Rear closure of a soldering robot's head, which also carries its cable connections. Datum: foot of the head plate's rear face, on its centreline; y rearward, z up.

- Head plate: M4 threads at x ±34, z 122.
- Side sheets: inner faces at x ±45, ending at y 63. Lid underside at z 244.
- A fixed bridge lies below z 94; a cable chain runs behind y 65.
- Inside: a motor reaching to y 56. Its 50 mm round brake continues to y 88, at x 16, z 212.5, and moves 2 mm up and 4 down when the belt is set.
- 25-pin socket at x −12, z 160, M3 screws 47 mm apart.
- Chain bracket: M4 screws at x 34, z 149.6 and 169.6; the chain pulls it with 10 N at z 190.
- Must come off without disturbing the side sheets.
- 300 a year.

The part has to close the bottom and rear of a box, so I fold one strip of 2 mm DC01: a 22 mm flange against the head plate, a floor at z 108, and a rear wall flush with the side sheets at y 63. At 89 mm wide it slides out between them with 0.5 mm on each side.

The flange's screws lie deep inside, so the rear wall has two 10 mm holes in line with them for screw and key.

The brake passes through a slot, 51 mm wide and 57 high: its diameter plus 0.5 mm all round and the 6 mm of belt setting.

The sheet is too thin for good threads. The holes for socket and bracket are therefore sized for pressed-in nuts. The bracket's 10 N, about 82 mm above the fold, gives 820 N mm on 89 × 2² / 6 = 59 mm³, or 14 MPa.

It is powder-coated, with the contact areas masked.

The model, in CadQuery:

```python
"""Head back."""

import math
import cadquery as cq


def both(half, middle=0):
    return middle - half, middle + half


def grid(us, vs):
    return [(u, v) for u in us for v in vs]


def polar(radius, degrees, centre=(0, 0)):
    return centre[0] + radius * math.cos(math.radians(degrees)), centre[1] + radius * math.sin(math.radians(degrees))


CLEAR = {2: 2.4, 3: 3.4, 4: 4.5, 5: 5.5, 6: 6.6, 8: 9}
CLINCH_HOLE = {3: 4.2, 4: 5.4, 5: 6.4}
BASE_Z = 568
TENSION, SLACK = 2, 4  # a motor slides outward to tension its belt, and inward to take it on
BRAKE_D = 50
COLUMN_H = 510
CHAIN_PITCH = 25
CHAIN_HEADINGS = [0] * 10 + [18, 54, 90, 126, 158] + [170] * 3 + [180]
CHAIN_PINS = [(0, 0)]
for heading in CHAIN_HEADINGS:
    CHAIN_PINS.append(polar(CHAIN_PITCH, heading, CHAIN_PINS[-1]))
CHAIN_RISE = CHAIN_PINS[-1][1]
HEAD_Z = 984
HEAD_W = 90
HEAD_H = 244
HOOD_REAR = 63
Z_BELT_X = 16
Z_MID = 105
Z_MOTOR_U = -107.5
BACK_Z = 108
BACK_T = 2
BACK_SCREWS = grid(both(34), [122])
BRACKET_Z = BASE_Z + COLUMN_H + CHAIN_RISE - HEAD_Z
BRACKET_SCREWS = grid([34], both(10, BRACKET_Z - 30))
HEAD_SOCKET = (-12, 160)
HEAD_SOCKET_PITCH = 47

# The bent sheet: a short front lip, the floor and the tall rear wall
body = (
    cq.Workplane("YZ", origin=(-(HEAD_W - 1) / 2, 0, 0))
    .polyline([
        (0, BACK_Z + 22),
        (0, BACK_Z),
        (HOOD_REAR, BACK_Z),
        (HOOD_REAR, HEAD_H - 1),
        (HOOD_REAR - BACK_T, HEAD_H - 1),
        (HOOD_REAR - BACK_T, BACK_Z + BACK_T),
        (BACK_T, BACK_Z + BACK_T),
        (BACK_T, BACK_Z + 22),
    ])
    .close()
    .extrude(HEAD_W - 1)
)
inside_bends = cq.selectors.BoxSelector(
    (-1, BACK_T - 1, BACK_Z + BACK_T - 1),
    (1, HOOD_REAR - BACK_T + 1, BACK_Z + BACK_T + 1),
)
body = body.edges(inside_bends).fillet(BACK_T)
body = body.edges("|X and <Z").fillet(2 * BACK_T)

# Screw holes in the lip
body = (
    body.copyWorkplane(cq.Workplane("XZ", origin=(0, BACK_T, 0)))
    .pushPoints(BACK_SCREWS)
    .circle(CLEAR[4] / 2)
    .cutBlind(BACK_T)
)

# Holes in the rear wall, with the slot for the motor
motor, r = Z_MID - Z_MOTOR_U, BRAKE_D / 2 + 0.5
body = (
    body.copyWorkplane(cq.Workplane("XZ", origin=(0, HOOD_REAR, 0)))
    .pushPoints(BACK_SCREWS)
    .circle(10 / 2)
    .cutBlind(BACK_T)
    .pushPoints(BRACKET_SCREWS)
    .circle(CLINCH_HOLE[4] / 2)
    .cutBlind(BACK_T)
    .pushPoints(grid(both(HEAD_SOCKET_PITCH / 2, HEAD_SOCKET[0]), HEAD_SOCKET[1:]))
    .circle(CLINCH_HOLE[3] / 2)
    .cutBlind(BACK_T)
    .pushPoints([(Z_BELT_X, motor + (TENSION - SLACK) / 2)])
    .slot2D(2 * r + SLACK + TENSION, 2 * r, 90)
    .cutBlind(BACK_T)
)

# Window for the socket
window = (
    cq.Workplane("XY", origin=(HEAD_SOCKET[0], HOOD_REAR - BACK_T / 2, HEAD_SOCKET[1]))
    .box(2 * 19.3, BACK_T, 2 * 5.8)
    .edges("|Y")
    .fillet(2.6)
)

result = body.cut(window)
```
